One hand must lock a folding drone arm, wet or gloved, with this ring, while the other holds the arm level. Take the joint's face as x = 0, outward positive.

Inboard, the fixed half has an M56 × 2 thread from x -18 to -32, then a 2.5 mm O-ring on a 52 mm groove from -32 to -35.15. Its nose, hinge pin and nut all lie within a 53 mm circle.

Outboard, the moving half has a flange 53 across from x 0 to 3, then a plain 49 mm sleeve. The ring must draw that flange against the face. For folding it slides out along the sleeve until it is clear of the face; screw heads stand on the sleeve from x 55 onward and keep it there.

In flight the joint carries 163 N·m. Rain and grit get in. 600 are needed a year.

The ring is a nut with a lip, so it is turned from 6061-T6.

The lip is 4 mm thick with a 49.3 bore. It slides on the 49 mm sleeve but catches the 53 mm flange. Ahead of it the bore opens to 56.4 and passes over flange, nose and pin. The thread is 15.5 long, of which about 10 mm meets full thread when home. The 56.48 mouth is chamfered to ride over the O-ring and squeezes it by 10%.

At 43 mm long, the ring fits between the face and the screw heads with 12 mm to spare.

The thinnest loaded wall is 1.8 mm, above the clear bore. As a tube in bending it sees 163 N·m / 4,650 mm³ = 35 MPa, so a stronger alloy isn't needed. Twelve milled flutes leave ribs that rise from 60 to 64 mm across, for a wet or gloved grip.

CAD program (FreeCAD, mm):

```python
"""Collar. Here x = 0 is its mouth, the inboard end: from the joint's face that lies at x = -36 when home, and at x = 12 when slid out."""

import math

import FreeCAD as App
import Part
from FreeCAD import Vector

THREAD_D = 56
RING_BORE = 56.48
SLEEVE_D = 49
COLLAR_D = 60
COLLAR_RIB_D = 64
COLLAR_RIBS = 12
COLLAR_L = 43
COLLAR_LIP = 4
COLLAR_MOUTH, COLLAR_THREAD = 6.5, 22


def about_x(profile):
    """Revolves a half section given as (along, diameter)."""
    points = [Vector(a, d / 2, 0) for a, d in profile]
    face = Part.Face(Part.makePolygon(points + points[:1]))
    return face.revolve(Vector(0, 0, 0), Vector(1, 0, 0), 360)


def polar(radius, angle):
    """A point on the YZ plane, its angle in degrees from +y."""
    a = math.radians(angle)
    return Vector(0, radius * math.cos(a), radius * math.sin(a))


COLLAR_OUT = [(0, COLLAR_D), (2, COLLAR_RIB_D), (COLLAR_L - 2, COLLAR_RIB_D), (COLLAR_L, COLLAR_D)]
COLLAR_IN = [(COLLAR_L, SLEEVE_D + 0.3), (COLLAR_L - COLLAR_LIP, SLEEVE_D + 0.3), (COLLAR_L - COLLAR_LIP, THREAD_D + 0.4), (COLLAR_THREAD, THREAD_D + 0.4),
             (COLLAR_THREAD, THREAD_D), (COLLAR_MOUTH, THREAD_D), (COLLAR_MOUTH, RING_BORE), (1, RING_BORE), (0, RING_BORE + 1.1)]
FLUTE_W, FLUTE_ARC = 10, 5

collar = about_x(COLLAR_OUT + COLLAR_IN)

r = COLLAR_D / 2 + FLUTE_W / 2
r_in, r_out = r - FLUTE_W / 2, r + FLUTE_W / 2
start_tip = polar(r, 0) + polar(FLUTE_W / 2, -90)
end_tip = polar(r, FLUTE_ARC) + polar(FLUTE_W / 2, FLUTE_ARC + 90)
outline = Part.Wire([
    Part.Arc(polar(r_in, 0), start_tip, polar(r_out, 0)).toShape(),
    Part.Arc(polar(r_out, 0), polar(r_out, FLUTE_ARC / 2), polar(r_out, FLUTE_ARC)).toShape(),
    Part.Arc(polar(r_out, FLUTE_ARC), end_tip, polar(r_in, FLUTE_ARC)).toShape(),
    Part.Arc(polar(r_in, FLUTE_ARC), polar(r_in, FLUTE_ARC / 2), polar(r_in, 0)).toShape(),
])
flute = Part.Face(outline).extrude(Vector(COLLAR_L, 0, 0))
flutes = [flute.rotated(Vector(0, 0, 0), Vector(1, 0, 0), i * 360 / COLLAR_RIBS) for i in range(COLLAR_RIBS)]

result = collar.cut(flutes).removeSplitter()
Part.show(result)
```
